This ring holds a window unit on an ultra-high-vacuum port. Heights count from its vacuum face.

Port, to ISO 3669 100CF: outside diameter 152.4 mm; thickness 19.5 to 22 mm; sixteen M8 bolts on a 130.3 mm circle; recess 120.6 to 120.8 mm; knife edge 115.3 mm across at height 0.65 mm, outer flank 20° to the face, inner flank 2 to 40° to the axis. The copper gasket is 2 mm thick, half of it in each flange, and presses with about 250 N per mm of edge. Helium must reach it from outside.

Window unit: a thin sleeve, 17.6 mm tall. Its 0.5 mm brim, bore 100 mm, sits at height 2.0 mm, joined from the vacuum side. The wall above is 104 ±0.2 mm outside, the top rim 111 mm. Wall and rim must move freely. It pushes down with 877 N.

Bakes reach 350 °C. Yearly: 1,000.

The bolts pull 7.5 mm outside the knife edge and twist the ring with 108 N m. The sleeve's 111 mm rim needs a bore of 113.5 mm for 1.25 mm of clearance, which leaves 4.2 mm of steel inside the holes. Beside a hole the 20 mm ring bears 108,000 / (11 x 20² / 6) = 147 MPa, too near the yield of 304L, so I use 316LN.

It is turned from a ring in two chuckings, with the whole sealing face in the second. The flank ends in a flat root 0.9 mm wide, for the tool's tip. Root and floor lie 1.3 and 1.2 mm deep, clear of the gasket's 1.0 mm.

The floor leaves a 0.8 mm lip under the brim, thin enough for an edge weld. A 104.3 mm seat takes the largest sleeve.

Holes are 8.4 mm, chamfered at both ends. Two milled grooves between holes carry helium to the root and stop short of the flank.

The part in build123d (millimetres):

```python
"""Flange."""

from math import radians, tan
from build123d import *

FLANGE_D = 152.4
FLANGE_T = 20
RIM_CHAMFER = 0.8
EDGE_BREAK = 0.3
BOLTS = 16
BOLT_CIRCLE = 130.3
BOLT_HOLE = 8.4  # for M8 bolts
BOLT_START = 180 / BOLTS
AIR_BORE = 113.5
VIEW_D = 100
RECESS_D = 120.7  # 120.6 +0.2
KNIFE_D = 115.3
KNIFE_Z = 0.65
FLOOR_Z = 1.2
OUTER_FLANK = 20  # degrees to the face
INNER_FLANK = 30  # degrees to the axis
ROOT_Z = 1.3  # the flank ends in a flat root as wide as the tool's tip, clear of the gasket
ROOT_D = KNIFE_D + 2 * (ROOT_Z - KNIFE_Z) / tan(radians(OUTER_FLANK))
FOOT_D = KNIFE_D - 2 * (FLOOR_Z - KNIFE_Z) * tan(radians(INNER_FLANK))
LEAK_W = 2  # two leak-check grooves, midway between holes
LEAK_DEPTH = 1.4
LEAK_END_D = RECESS_D + LEAK_W / 2  # centres of their round ends: they open into the root, short of the flank
SHEET = 0.5
WALL_D = 103  # bore of the free wall
SEAT_PLAY = 0.3  # the drawn and fired sleeve drops in at its largest
SEAT_D = WALL_D + 2 * SHEET + SEAT_PLAY
LIP_T = 0.8
SEAT_Z = FLOOR_Z + LIP_T
LEDGE_Z = 4.5  # floor of the relief gap

with BuildPart() as flange:
    with BuildSketch(Plane.XZ) as section:
        Polygon(
            (VIEW_D / 2, FLOOR_Z), (FOOT_D / 2, FLOOR_Z),  # weld lip and floor
            (KNIFE_D / 2, KNIFE_Z), (ROOT_D / 2, ROOT_Z), (RECESS_D / 2, ROOT_Z),  # knife edge
            (RECESS_D / 2, 0), (FLANGE_D / 2, 0), (FLANGE_D / 2, FLANGE_T),  # faces and rim
            (AIR_BORE / 2, FLANGE_T), (AIR_BORE / 2, LEDGE_Z), (SEAT_D / 2, LEDGE_Z),  # relief gap
            (SEAT_D / 2, SEAT_Z), (VIEW_D / 2, SEAT_Z),  # seat
            align=None)
        chamfer(section.vertices().group_by(Axis.X)[-1], RIM_CHAMFER)
        for mouth in ((AIR_BORE / 2, FLANGE_T, 0), (SEAT_D / 2, LEDGE_Z, 0)):
            chamfer(section.vertices().sort_by_distance(mouth)[0], EDGE_BREAK)
    revolve(axis=Axis.Z)
    for face in (Plane.XY.offset(FLANGE_T), -Plane.XY):
        with Locations(face), PolarLocations(BOLT_CIRCLE / 2, BOLTS, BOLT_START):
            CounterSinkHole(BOLT_HOLE / 2, BOLT_HOLE / 2 + EDGE_BREAK, counter_sink_angle=90)
    with BuildSketch(), PolarLocations(FLANGE_D / 2, 2):
        SlotCenterToCenter(FLANGE_D - LEAK_END_D, LEAK_W)
    extrude(amount=LEAK_DEPTH, mode=Mode.SUBTRACT)

result = flange.part
```
